The closing piece of a quarter-turn vacuum valve: a 63.5 mm sphere that opens or blocks a straight pipe. Measure from its centre.

- Two soft seat rings hold it, one on each side along the pipe. Each touches the sphere between 19.25 and 24.2 mm from the pipe's axis, and must stay supported when the valve is open.
- A shaft above turns it with a flat tang, 7.9 mm thick and 20 mm long, cut from a 20 mm round so that its flats are 18.4 mm long, whose end is 25.7 mm up. The shaft's collar begins at 32 mm. Torque is up to 21 N m.
- When shut, the tang lies along the pipe. One atmosphere then pushes with about 280 N, and the ball must be free to shift along the pipe.
- Gas inside the shut ball must escape to the pump side. One seat is enough to seal.
- Open passage at least 38 mm.
- Mildly acid exhaust, 150 °C bake, 1,000 a year.

Soft seats seal only on a true, smooth sphere, so the ball is turned from hollow 316L bar, then ground and polished: ±0.015 mm on diameter, Ra 0.2.

The port is 38.1 mm and the ball is 48.5 mm long along it. A 2 mm round leads each seat back onto the sphere, which begins 21.1 mm from the port's axis. An open ball thus still supports the outer 3.1 mm of each seat's band.

The tang's slot is 8 mm wide, square to the port and open at both ends, so the shut ball can shift along the pipe. Its floor is at 25 mm. That is outside the seats' 24.2 mm, so the slot never crosses the seal, and 5.95 mm of wall remains above the port. With 0.1 mm of play the tang first bears on the slot along its edges, with 21,000 / 18.4 = 1,140 N at each, so marking there is to be tested.

A 3 mm hole through one wall faces the pump when shut and empties the port.

CAD program (build123d, mm):

```python
"""Ball. The port lies along Y; the slot runs along X, so that the shut ball floats on the tang."""

from build123d import *

PORT_D = 38.1
BALL_D, BALL_W, BALL_ROUND, PORT_ROUND = 63.5, 48.5, 2, 0.5
SLOT_W, SLOT_FLOOR, VENT_D = 8, 25, 3

with BuildPart() as ball:
    with BuildSketch() as section:
        Circle(BALL_D / 2)
        with Locations((PORT_D / 2, 0)):
            Rectangle(BALL_D, BALL_W, align=(Align.MIN, Align.CENTER), mode=Mode.INTERSECT)
        fillet(section.vertices().group_by(Axis.X)[1], BALL_ROUND)  # leads the seats back onto the sphere
        fillet(section.vertices().group_by(Axis.X)[0], PORT_ROUND)
    revolve(axis=Axis.Y)
    with BuildSketch(Plane.XY.offset(SLOT_FLOOR)):
        Rectangle(BALL_D, SLOT_W)
    extrude(amount=BALL_D, mode=Mode.SUBTRACT)
    with BuildSketch(Plane.YZ):  # evacuation hole toward the pump
        Circle(VENT_D / 2)
    extrude(amount=-BALL_D, mode=Mode.SUBTRACT)

result = ball.part
```
